Design the turning output of a gear unit, which carries the machine's load and also serves as inner race for 38 crossed rollers, 4 mm in diameter, on a 48.7 mm circle 9.5 mm behind its front face. At that face the load is centred in a 14 H7 bore, held by eight M6 screws on a 32 mm circle and sealed by a ring of 0.8 mm cord outside them, and two M3 threads 6.5 mm deep are wanted on a 19 mm circle; a lip seal runs on 44 mm diameter from 0.5 to 5 mm behind the face, and 13.5 mm behind it a thin steel cup is held by eight M5 screws on a 24 mm circle, two 3 mm dowels on a 19 mm circle and a clamp with a 13.5 mm spigot. It turns at up to 65 rpm with 82 Nm peak and a 1,000 N side load 80 mm in front of the face, and 1,200 are needed a year.

Making the race part of the flange calls for a steel that hardens to bearing quality, so it is 100Cr6, turned and drilled. Only the raceway and the seal's 44 mm track are induction hardened, 1 mm deep, and then ground, which leaves the threads in tough steel. Left turned and soft, the track would have about 200 HB where a lip seal wants at least 45 HRC, and dirt under the lip would wear a groove in it. It is hardened from 2 to 5 mm behind the face: the lip runs at 3.5 mm, and the wall outside the load's sealing groove, only 1.3 mm thick, stays tough. Plunge grinding leaves no turning marks to carry grease out under the lip. The track is hardened before the raceway, so that its heat can't soften the race. The M6 threads lie 3 mm inside the track and stay soft.

The race is a 90° V. A round groove 1 mm wide at its root lets the rollers' corners and the tip of the grinding wheel run free. The M6 threads end 2.4 mm inside the bottom of that groove, so the hardened layer doesn't reach them.

The M5 holes stand midway between the M6 holes. In line, their centres would be only 4 mm apart and the holes would cut into each other. The M6 threads are 9 mm deep and blind.

The dowels are pressed 6 mm deep, and 2.5 mm holes run on to the front so that they can be driven out. The load's sealing ring lies in a groove 0.65 mm deep near the rim.

The part in CadQuery (millimetres):

```python
"""Output flange."""

from math import sqrt
import cadquery as cq

PITCH = {2.5: 0.45, 3: 0.5, 4: 0.7, 5: 0.8, 6: 1}  # ISO metric coarse
m3_deep = 6.5  # blind M3 threads
mouth, thread_mouth = 0.25, 0.2  # chamfers at the mouths of holes and threads in the mounting faces
roller_d = 4
roller_preload = 0.003
race_d, race_z, race_gap = 48.7, 9.5, 0.5
vee = (roller_d - roller_preload) / sqrt(2)
flank = vee - race_gap
inner_land_d = race_d - 2 * race_gap
relief_d, relief_w = 42.8, 1  # round groove at the root of the inner V, in which the rollers' corners and the grinding wheel's tip run free
output_d, output_l, seal_track_l = 44, 13.5, 5.5  # the seal's track is induction hardened 1 mm deep from z = 2 to 5, and plunge ground
centre_d, centre_deep, spigot_d = 14, 6, 13.5
output_turn = 15
load_holes, load_deep = (32, 8, output_turn), 9
cup_holes = (24, 8, output_turn + 22.5)
dowel_holes, small_threads = (19, 2, output_turn + 45), (19, 2, output_turn + 135)
dowel_d = 3
dowel_deep = 6
face_groove_d, face_groove_w, face_groove_deep = 40.4, 1, 0.65  # for the load's O-ring, 0.8 mm cord
FROM_FRONT = cq.Plane(origin=(0, 0, 0), xDir=(1, 0, 0), normal=(0, 0, -1))
FROM_REAR = cq.Plane(origin=(0, 0, output_l), xDir=(1, 0, 0), normal=(0, 0, 1))


def spots(body, circle, facing=FROM_FRONT):
    """The places of a hole circle, on the face that the drill enters."""
    pcd, count, first = circle
    return body.copyWorkplane(cq.Workplane(facing)).polarArray(pcd / 2, first * facing.zDir.z, 360, count)


def core(d):
    """The tap drill of a metric thread."""
    return d - PITCH[d]


def drilled(d, deep):
    """How deep the tap drill goes for a blind thread."""
    return deep + 2 * PITCH[d]


def blind_threads(body, circle, d, deep):
    """Blind threads from the front, with chamfered mouths."""
    body = spots(body, circle).cskHole(d, d + 2 * thread_mouth, 90, deep)
    return spots(body, circle).hole(core(d), drilled(d, deep))


flange = (
    cq.Workplane("XZ")
    # outside
    .moveTo(output_d / 2 - 0.5, 0)
    .lineTo(output_d / 2, 0.5)
    .lineTo(output_d / 2, seal_track_l - 0.5)
    .tangentArcPoint((0.5, 0.5))
    .lineTo(inner_land_d / 2 - 0.3, seal_track_l)
    .lineTo(inner_land_d / 2, seal_track_l + 0.3)
    .lineTo(inner_land_d / 2, race_z - flank)
    .lineTo(race_d / 2 - vee, race_z)
    .lineTo(inner_land_d / 2, race_z + flank)
    .lineTo(inner_land_d / 2, output_l - 0.3)
    .lineTo(inner_land_d / 2 - 0.3, output_l)
    # inside
    .lineTo(spigot_d / 2 + 0.4, output_l)
    .lineTo(spigot_d / 2, output_l - 0.4)
    .lineTo(spigot_d / 2, centre_deep + 0.5)
    .lineTo(centre_d / 2, centre_deep)
    .lineTo(centre_d / 2, 0.4)
    .lineTo(centre_d / 2 + 0.4, 0)
    .close()
    .revolve(360, (0, 0, 0), (0, 1, 0))
)

relief = (
    cq.Workplane("XZ")
    .moveTo(relief_d / 2 + relief_w, race_z)
    .slot2D(2 * relief_w, relief_w)
    .revolve(360, (0, 0, 0), (0, 1, 0))
)
face_groove = (
    cq.Workplane("XY")
    .circle((face_groove_d + face_groove_w) / 2)
    .circle((face_groove_d - face_groove_w) / 2)
    .extrude(face_groove_deep)
)
flange = flange.cut(relief).cut(face_groove)

flange = blind_threads(flange, load_holes, 6, load_deep)
flange = spots(flange, cup_holes).cskHole(5, 5 + 2 * thread_mouth, 90)
flange = blind_threads(flange, small_threads, 3, m3_deep)
flange = spots(flange, dowel_holes, FROM_REAR).hole(dowel_d, dowel_deep)
flange = spots(flange, dowel_holes).cskHole(core(3), core(3) + 2 * mouth, 90)

result = flange
```
